The user's vacuum pump connects to the back of our cabinet by a KF16 hose, 100 cabinets a year. I need the fitting that carries the line through the rear panel.

The datum is the panel's inner face. The panel is 1.5 mm steel, with a 33 mm hole and four 5.5 mm holes on a 44 mm circle, for M4 × 8 screws put in from outside. It is fitted last, from behind, over your part.

Inside the cabinet a stainless bellows ends 9.5 mm in front of the datum; it is 30 mm across, of diaphragms 0.1 mm thick, the last one free at its outer edge. Outside, the hose's clamp reaches 6 mm from the sealing face toward the panel and is closed by hand with a wing nut, whose wings swing out to 9 mm.

Tugs on the hose must end in the panel and not reach the bellows. Keep the line's 16 mm bore, and make every joint vacuum-tight.

Because the panel comes on last, the end for the hose must fit through its 33 mm hole. The KF16 flange, 30 mm across, does. A collar of 54 mm stays inside and bears on the panel round the hole. It takes the hose's tugs, so the thin bellows doesn't feel them.

The collar is 5 mm thick and tapped M4 right through, about seven turns of thread, so the screws need no nuts inside.

The sealing face stands 25.3 mm behind the datum. Less the panel and the 9 mm of the wings, that leaves almost 15 mm for fingers at the wing nut.

Toward the bellows, a lip thins from 2 mm to 0.4 at its 30 mm rim, so that it melts together with the 0.1 mm diaphragm. A short neck, 2.5 mm long, parts it from the collar, which would otherwise draw off the weld's heat.

I turn it all from one bar of 304, so the only weld in this piece of the line is the one to the bellows.

The part in FreeCAD (millimetres):

```python
"""Pump bulkhead."""

import math

import FreeCAD as App
import Part
from FreeCAD import Vector

M4 = 4
DEPTH = 400
TUBE = 30
SHEET = 1.5
HINGE_Y = -TUBE / 2
PIVOT_DEPTH = 10
DOOR_Y = HINGE_Y + PIVOT_DEPTH  # where the vacuum chamber's door seals; y counts from the cabinet's front
BOX_D = 240
REAR_T = 6
BOX_END = DOOR_Y + BOX_D
PORT_Y = BOX_END + REAR_T
KF_D, KF_RIM, KF_RECESS, KF_RECESS_H, KF_TUBE, KF_BORE, KF_WEB, KF_LEG, KF_TAPER = 30, 3, 17.2, 2.5, 20, 16, 3.9, 40, 15
KF_RISE = math.tan(math.radians(KF_TAPER))
STUB_L = 20
BULKHEAD_L = 75
BULKHEAD_D = 54
BULKHEAD_T = 5
BULKHEAD_CIRCLE = 44
VALVE_Y = PORT_Y + STUB_L + KF_WEB + KF_LEG
BULKHEAD_Y = VALVE_Y + KF_LEG + KF_WEB
BULKHEAD_WALL = DEPTH - SHEET - BULKHEAD_Y
NIPPLE_L = 12
BELLOWS_D = 30
LIP_RIM, LIP_ROOT, LIP_RELIEF = 0.4, 2, 2.5  # the lip thins out toward the bellows' seam, so that lip and diaphragm melt together
BELLOWS_L = BULKHEAD_WALL - BULKHEAD_T - LIP_RELIEF - LIP_ROOT - NIPPLE_L


def bolt_circle(d, count, start=0):
    return [(d / 2 * math.cos(a), d / 2 * math.sin(a)) for a in (math.radians(start + 360 * k / count) for k in range(count))]


def half_section(*points):
    """The half section of a round piece about z, from (diameter, z) points."""
    corners = [Vector(d / 2, 0, z) for d, z in points]
    return Part.Face(Part.makePolygon(corners + corners[:1]))


def kf_flange(z, way):
    """The (diameter, z) points of a KF16 flange whose face lies at z and looks along way, from the bore round to the tube."""
    steps = [(KF_BORE, KF_RECESS_H), (KF_RECESS, KF_RECESS_H), (KF_RECESS, 0), (KF_D, 0), (KF_D, KF_RIM), (KF_TUBE, KF_RIM + (KF_D - KF_TUBE) / 2 * KF_RISE)]
    return [(d, z - way * depth) for d, depth in steps]


BULKHEAD_SCREWS = bolt_circle(BULKHEAD_CIRCLE, 4, 45)


def weld_lip(z, way):
    """The (diameter, z) points of a lip for the bellows, whose face lies at z and looks along way, from the bore round to the tube."""
    return [(d, z - way * depth) for d, depth in ((KF_BORE, 0), (BELLOWS_D, 0), (BELLOWS_D, LIP_RIM), (KF_TUBE, LIP_ROOT))]


def make_pump_bulkhead():
    """z = 0 is the face of the flange at the bellows' other end, inside the cabinet. The panel's inner face lies at z = 49.7, and +z looks out of the cabinet."""
    inner = BULKHEAD_WALL - BULKHEAD_T
    neck = [*weld_lip(NIPPLE_L + BELLOWS_L, -1), (KF_TUBE, inner)]
    section = half_section(*neck, (BULKHEAD_D, inner), (BULKHEAD_D, BULKHEAD_WALL), (KF_TUBE, BULKHEAD_WALL), *kf_flange(BULKHEAD_L, 1)[::-1])
    part = section.revolve(Vector(0, 0, 0), Vector(0, 0, 1), 360)
    screws = [Part.makeCylinder(M4 / 2, BULKHEAD_L, Vector(x, y, 0)) for x, y in BULKHEAD_SCREWS]
    return part.cut(screws)


result = make_pump_bulkhead()
Part.show(result)
```
